We need the wall that closes either end of a generator's inner diesel tank. The tank's floor and sides are one folded sheet, 722 mm wide inside, with a 4 mm inside radius along both lower edges. The lid's underside is 572 mm above the floor. The wall's outer face stands 6 mm in from the end of the folded sheet.

Two upright channels, each 60 mm wide, stiffen the wall on the fuel side. Their middles are 130 mm either side of the tank's centreline, and they run from 16 to 536 mm above the floor.

The hardest load is the workshop's air test at 0.3 bar from inside. In service there is only the head of diesel. The joint must be tight all round, since a leak goes into the outer basin and sets off an alarm. Two go in each set, so 2,400 a year.

Floor, sides and lid settle the outline, which leaves the thickness to choose. The 0.3 bar air test decides that.

The channels leave 200 mm of free plate between them and 201 mm from each to the side wall. For a strip held at both edges, 4 mm plate sees 0.03 × 201² / (2 × 4²) = 38 MPa, far below the 235 MPa yield of S235.

The plate is laser-cut, 722 × 572 mm, and stays flat. Its two lower corners have a 4 mm radius to follow the folded sheet's bends; square corners would foul them and hold the plate off the floor. The upper corners are square and meet the lid.

It is welded all round. The 6 mm step to the end of the folded sheet gives the fillet a ledge to lie on. The plate has no holes and is left bare. Both ends of the tank use the same piece.

The part in CadQuery (millimetres):

```python
"""Inner tank end."""

import cadquery as cq

TANK_H = 635
PLATE = 5  # tank sides, lid and frame
LINER = 4  # inner tank and basin
LID_Z = TANK_H - 2 * PLATE
BASIN_Z = 12
SPACER_H = 28
CELL_HALF = 365
CELL_Z = BASIN_Z + LINER + SPACER_H
CELL_H = LID_Z - PLATE - CELL_Z

half, height = CELL_HALF - LINER, CELL_H - LINER

result = (
    cq.Workplane("XY", origin=(0, 0, -LINER))
    .box(2 * half, height, LINER, centered=(True, False, False))
    .edges("|Z")
    .edges("<Y")
    .fillet(LINER)
)
```
